Each arm of a large drone folds at a joint, and this is the half fixed to the fuselage. Datum: the joint face's centre on the arm's axis.
- Fuselage side: a tube 50 mm outside, ending 6 mm behind the face, with a vertical 4.2 mm cross hole 48 mm behind it. It must be held without play.
- A cable liner of 43.5 mm runs from inside the tube to just short of the face.
- Pivot: vertical, in the face's plane, 36.5 mm to one side. The other half's fork is 34.2 mm open. Bushes are 10 mm outside and 7.5 mm long, with 1 mm flanges.
- Latch: an upright 8 mm steel bar, 22 mm behind the face and 37 mm to the other side, pulls toward the arm with 3 kN. Nuts leave 30 mm of height between them there. The latch's lever turns on the arm's half, about an upright axis 6 mm ahead of the face and 37 mm to the same side; its rounded end reaches 9.5 mm from that axis.
- Folded by 135°, a 5 mm pin on the fork, 7.2 mm behind the face and 10.5 mm outside the pivot, must come to rest on this part.
- Bending at full thrust: 142 N m. 480 a year.

The joint sees 142 N m and a 3 kN pull in a small space, so I mill it from 7075.

The body is a sleeve 74 mm long and 55 mm across, bored 50.1 mm for the tube. It is slit along one side, and two M3 screws through an ear pinch it shut, which takes out the play. A bolt through the tube's cross hole keeps it from turning or pulling out. A 6 mm floor at the joint face stops the tube, with a 44 mm way for the liner.

At the pivot a barrel 32 mm high fills the fork, less two 1 mm flanges and 0.1 mm of play at each end. It leaves 3 mm of metal round the bushes. Both ends of their hole have a 0.5 mm lead-in, since at a sharp edge the radius under a bush's flange can hold it off the barrel and use up the play.

On the other side a lug 28 mm high stands between the latch's nuts. A hollow of 12 mm in its back face seats the bar, wider than the bar so that it drops in easily. The lug's front slopes back, 9.6 mm from the lever's axis, to let the lever turn.

The barrel's flank is flat, 8 mm from the pivot's axis. That is where the fork's pin lands when the arm is folded.

The model, in CadQuery:

```python
"""Hinge root half."""

import math
import cadquery as cq

TUBE_D = 50
CLAMP_BORE = 50.1
SLEEVE_D, SLEEVE_L, SLEEVE_FLATS, SLEEVE_FLOOR, SLEEVE_WAY, CROSS_BOLT_X = 55, 74, 54, 6, 44, 48
LUG_L = 22
RIB_Y = 28
EAR_FILLET = 8.5
LUG_FILLET = 4.5
EAR_L, EAR_Y, EAR_H, EAR_SCREW_XS, EAR_SCREW_Y = 22, 39.5, 14, (57, 69), 35.5
SLIT_W, SLIT_SAW, SLIT_END = 1.5, 50, 52
PIN_Y = -36.5
KNUCKLE_R = 8
BARREL_H = 32
BUSH_D = 10
HOOK_AT = (-LUG_L, 37)
BAIL_AT = (26, 35)
HOOK_H = 28
HOOK_Y = 44.5
LEVER_IN = 29.5
BAR_D = 8
BAIL_SEAT = 12
LINK_TURN = math.atan2(BAIL_AT[1] - HOOK_AT[1], BAIL_AT[0] - HOOK_AT[0])
CLEAR = {2: 2.4, 2.5: 2.9, 3: 3.4, 4: 4.5, 6: 6.6}
LEAD_IN = 0.5


def drill(d, height, *places):
    """Round cutters along z, centred on z = 0."""
    return cq.Workplane("XY").pushPoints(places).circle(d / 2).extrude(height / 2, both=True)


def ribbed_ring(x0, x1, ribs, radius):
    """A round bar from x0 to x1 with ribs (y0, y1, height) blended into it."""
    ring = cq.Workplane("YZ", origin=(x0, 0, 0)).circle(SLEEVE_D / 2).extrude(x1 - x0)
    for y0, y1, height in ribs:
        rib = cq.Workplane("XY").box(x1 - x0, y1 - y0, height, centered=(False, False, True))
        ring = ring.union(rib.translate((x0, y0, 0)))

    def is_root(edge):
        c = edge.Center()
        return abs(math.hypot(c.y, c.z) - SLEEVE_D / 2) < 1e-3 and abs(c.z) > 1

    return ring.edges("|X").filter(is_root).fillet(radius)


SLIT_Y = -(TUBE_D + SLIT_SAW) / 2 + 2.5

flank = PIN_Y - KNUCKLE_R  # the fork's stop pin meets this face when the arm is folded
ear = EAR_L - SLEEVE_L

# The outline from above, as high as the sleeve's flats
outline = (
    cq.Workplane("XY")
    .moveTo(0, LEVER_IN)
    .lineTo(0, PIN_Y + KNUCKLE_R)
    .threePointArc((KNUCKLE_R, PIN_Y), (0, flank))
    .lineTo(-LUG_L / 2, flank)
    .lineTo(-LUG_L, -RIB_Y)
    .lineTo(ear, -RIB_Y)
    .lineTo(ear, -EAR_Y)
    .lineTo(-SLEEVE_L, -EAR_Y)
    .lineTo(-SLEEVE_L, RIB_Y)
    .lineTo(-LUG_L, RIB_Y)
    .lineTo(-LUG_L, HOOK_Y)
    .lineTo(5 - LUG_L, HOOK_Y)
    .close()
    .extrude(SLEEVE_FLATS / 2, both=True)
)
for x, y, radius in [(ear, -RIB_Y, EAR_FILLET), (ear, -EAR_Y, 2), (-LUG_L, -RIB_Y, EAR_FILLET)]:
    outline = outline.edges(cq.selectors.NearestToPointSelector((x, y, 0))).fillet(radius)

lugs = ribbed_ring(-LUG_L, KNUCKLE_R, [(flank, 0, BARREL_H), (0, HOOK_Y, HOOK_H)], LUG_FILLET)
ears = ribbed_ring(-SLEEVE_L, -LUG_L, [(-EAR_Y, 0, EAR_H)], EAR_FILLET)
half = lugs.union(ears).intersect(outline)

# The stepped bore, with a lead-in at its mouth
bore = (
    cq.Workplane("XY")
    .polyline([
        (0, 0),
        (0, SLEEVE_WAY / 2),
        (-SLEEVE_FLOOR, SLEEVE_WAY / 2),
        (-SLEEVE_FLOOR, CLAMP_BORE / 2),
        (LEAD_IN - SLEEVE_L, CLAMP_BORE / 2),
        (-SLEEVE_L, CLAMP_BORE / 2 + LEAD_IN),
        (-SLEEVE_L, 0),
    ])
    .close()
    .revolve(360, (0, 0, 0), (1, 0, 0))
)
half = half.cut(bore)

slit = (
    cq.Workplane("XY")
    .moveTo(-(SLIT_END + SLEEVE_L), SLIT_Y)
    .slot2D(2 * SLEEVE_L + SLIT_SAW, SLIT_SAW)
    .extrude(SLIT_W / 2, both=True)
)
half = half.cut(slit)

# Ear screws: threads below the slit, clearance above it
ear_screws = [(-x, -EAR_SCREW_Y) for x in EAR_SCREW_XS]
half = half.cut(drill(3, EAR_H, *ear_screws))
half = half.cut(cq.Workplane("XY").pushPoints(ear_screws).circle(CLEAR[3] / 2).extrude(EAR_H / 2))
half = half.cut(drill(4.2, SLEEVE_D, (-CROSS_BOLT_X, 0)))

half = half.cut(drill(BUSH_D, BARREL_H, (0, PIN_Y)))
half = (
    half.edges("%CIRCLE")
    .filter(lambda e: abs(e.radius() - BUSH_D / 2) < 1e-3)
    .chamfer(LEAD_IN)  # clears the radius under each bush's flange
)

seat_shift = (BAR_D - BAIL_SEAT) / 2
seat_at = (HOOK_AT[0] + seat_shift * math.cos(LINK_TURN), HOOK_AT[1] + seat_shift * math.sin(LINK_TURN))
half = half.cut(drill(BAIL_SEAT, HOOK_H, seat_at))  # seat of the hook bar

result = half
```
